- Holds three small windows in the tail of a pipe crawler: one for the rear camera, with a lamp on each side.
- Datum: the middle window's centre, seen from behind.
- Windows: 9.5 mm across, at 0 and ±17.7 mm in one row. Their outer faces lie 1.2 mm below the tail's face.
- Tail: two tapped M2 holes at ±9 across and 5 mm below the row. The part may be let into the tail's face, but must not stand proud of it.
- A guard ring with an 8.4 mm spigot, 1.1 mm long, is bonded in round the camera's window.
- Flat room on the tail: 11 mm above the row, 16.5 mm below it.
- Load: 0.7 bar from inside pushes each window out with 5 N.
- The lamps must not dazzle the lens. Sewage, grit and jets of wash water.
- 60 a year.

Fifteen newtons in all is little, so a flat sheet will do. I laser-cut it from 1.2 mm aluminium, which brings it flush with the tail, and anodise it black so that it reflects little lamp light towards the lens.

Three 8.6 mm holes leave a rim of 0.45 mm over each 9.5 mm window. That holds the glass and covers little of the view. The middle hole also takes the guard ring's spigot, with 0.1 mm all round for the bond.

The outline is a slot, 11.5 mm wide, round the three windows. It widens downward just enough to reach the two screws. They sit between the windows, so each has about 4.5 mm of metal to the nearest openings. The lower corners are rounded to 3 mm, so a cutter can mill the matching recess.

The model, in FreeCAD:

```python
"""Window plate, seen from behind: x to the right, y up. The origin lies 12.5 mm below the middle window's centre; z = 0 is the face that lies on the windows."""

import FreeCAD as App
import Part
from FreeCAD import Vector

CLEAR = {1.6: 1.8, 2: 2.4, 2.5: 2.9, 3: 3.4, 4: 4.5, 6: 6.6}
REAR_EYE_Z, REAR_LAMP_Y, WINDOW_PLATE_T = 12.5, 17.7, 1.2
WINDOW_SCREWS = ((-9, 7.5), (9, 7.5))
WINDOW_D = 9.5
EYE_D = 8


def holes(points, d, depth):
    return [Part.makeCylinder(d / 2, depth, Vector(x, y, 0)) for x, y in points]


def prism(edges, length):
    return Part.Face(Part.Wire(edges)).extrude(Vector(0, 0, length))


def slot(a, b, width):
    """Outline of a slot along x, between the end centres a (left) and b (right)."""
    r = width / 2
    (ax, ay), (bx, by) = a, b
    a_low, a_high = Vector(ax, ay - r, 0), Vector(ax, ay + r, 0)
    b_low, b_high = Vector(bx, by - r, 0), Vector(bx, by + r, 0)
    return [
        Part.LineSegment(a_low, b_low).toShape(),
        Part.Arc(b_low, Vector(bx + r, by, 0), b_high).toShape(),
        Part.LineSegment(b_high, a_high).toShape(),
        Part.Arc(a_high, Vector(ax - r, ay, 0), a_low).toShape(),
    ]


def rear_eyes():
    return [(y, REAR_EYE_Z) for y in (-REAR_LAMP_Y, 0, REAR_LAMP_Y)]


def window_plate():
    plate = prism(slot(*rear_eyes()[::2], WINDOW_D + 2), WINDOW_PLATE_T)
    points = [(-15, 4.5), (15, 4.5), (20, 10), (-20, 10), (-15, 4.5)]
    tab = prism(Part.makePolygon([Vector(x, y, 0) for x, y in points]).Edges, WINDOW_PLATE_T)
    corners = [
        e for e in tab.Edges
        if e.BoundBox.ZLength > WINDOW_PLATE_T / 2 and abs(e.CenterOfMass.y - 4.5) < 0.01
        and abs(abs(e.CenterOfMass.x) - 15) < 0.01
    ]
    tab = tab.makeFillet(3, corners)
    return plate.fuse(tab).removeSplitter()


part = window_plate()
part = part.cut(holes(rear_eyes(), EYE_D + 0.6, WINDOW_PLATE_T))
part = part.cut(holes(WINDOW_SCREWS, CLEAR[2], WINDOW_PLATE_T))

result = part
Part.show(result)
```
